An underwater telephone's transducer hangs below a level steel plate at the bow of a submarine. A compression tee for 14 mm tube joins its pipe to a short stem, which fixes the whole to the plate.

Requirements for the stem:
- The tee's centre is 54 mm below the plate's underside.
- Its socket for the stem leans 30° from the vertical, and is 14 mm deep measured from the tee's centre to the tube's end.
- The tee's ferrule grips the bare tube, so the surface must stay smooth and free of rust in sea water.
- The cable doesn't run through the stem.
- A line that snags the transducer, 250 mm below the plate, may pull with 100 N.

One is made each year.

The ferrule settles the outside at 14 mm and calls for a surface that needs no paint, so the stem is cut from stainless 316 tube.

Along its axis it runs from 14 mm to 54 / cos 30° = 62.4 mm from the tee's centre, so it is 48.4 mm long. The lower end is square, to sit in the socket. The upper end is sawn at 30°, so that it lies flat on the plate and can be welded all round.

The wall is 4 mm, which leaves a 6 mm bore. A snag bends the stem with 100 × 250 = 25,000 Nmm; over a section modulus of 260 mm³ that is 96 MPa, about half of the yield of this steel. A solid rod would be only about 3.5 % stronger. Tube of 14 × 4 mm is not a usual stock size, though; where it can't be had, 14 mm round bar of the same steel serves as well, and needs no bore, as no cable runs through it. The thick wall also resists the ferrule's squeeze.

The model, in FreeCAD:

```python
"""Pinger stem. Drawn upright along z, with its square lower end on z = 0; the tee's centre lies 14 mm below that, and the sawn upper end meets the plate."""

import math
import FreeCAD as App
import Part
from FreeCAD import Vector

BRANCH_D = 50
TUBE_WALL = 4
RAIL_Z = 1390
BEARER_Z = RAIL_Z + BRANCH_D / 2
PINGER_Y = -935
PINGER_D = 14
TEE_AT, TEE_ANGLE, TEE_SOCKET = Vector(27, PINGER_Y, 1361), 30, 14
Y = Vector(0, 1, 0)


def ring(outer, bore, high):
    return Part.makeCylinder(outer / 2, high).cut(Part.makeCylinder(bore / 2, high))


def sawn_tube(d, length, angle):
    """A mitred tube."""
    waste = Part.makeBox(4 * d, 4 * d, 2 * d, Vector(-2 * d, -2 * d, 0))
    waste.Placement = App.Placement(Vector(0, 0, length), App.Rotation(Y, angle))
    return ring(d, d - 2 * TUBE_WALL, length + d).cut(waste)


def make_pinger_stem():
    length = (BEARER_Z - TEE_AT.z) / math.cos(math.radians(TEE_ANGLE)) - TEE_SOCKET
    return sawn_tube(PINGER_D, length, TEE_ANGLE)


result = make_pinger_stem()
Part.show(result)
```
